Three pivots of an industrial arm need an end stop that keeps the swinging piece on its 40 mm pin, each held by one M12 cap screw in the pin's end. On two of them the piece is an eye 60 mm across with a plain bush of 44 mm outside diameter, and the pin stands 0.2 mm proud of it; on the third it is a stop lever of about 8 kg, at least 76 mm wide there, which hangs on the stop with 0.8 mm of play in all: centred on its pin, it has 0.4 mm at each face. The pivots turn slowly in a splash-proof factory setting, side loads are small, and 450 are needed a year.

One plain disc serves all three pivots, so there is a single part to stock. It is 56 mm across: 8 mm more than the pin all round, and 6 mm more than the bush, so it catches the eye itself and not only the bush. It still stays inside the eye's 60 mm face.

The screw clamps the disc on the pin's end, and the pin's 0.2 or 0.4 mm of projection leaves the swinging piece free. The hole is 13.5 mm, the normal clearance for M12.

The heaviest steady load is the lever's 80 N, so 4 mm of S235 is ample. The disc is laser-cut, tumbled to take off the burr, and zinc plated against splashes. Nothing on it needs machining.

The part in CadQuery (millimetres):

```python
"""Trunnion washer."""

import cadquery as cq

CLEARANCE = {3: 3.4, 4: 4.5, 5: 5.5, 6: 6.6, 8: 9, 10: 11, 12: 13.5, 16: 17.5, 20: 22}


def make_ring(bore, d, w):
    return cq.Workplane("XY").circle(d / 2).circle(bore / 2).extrude(w)


WASHER_T = 4

result = make_ring(CLEARANCE[12], 56, WASHER_T)
```
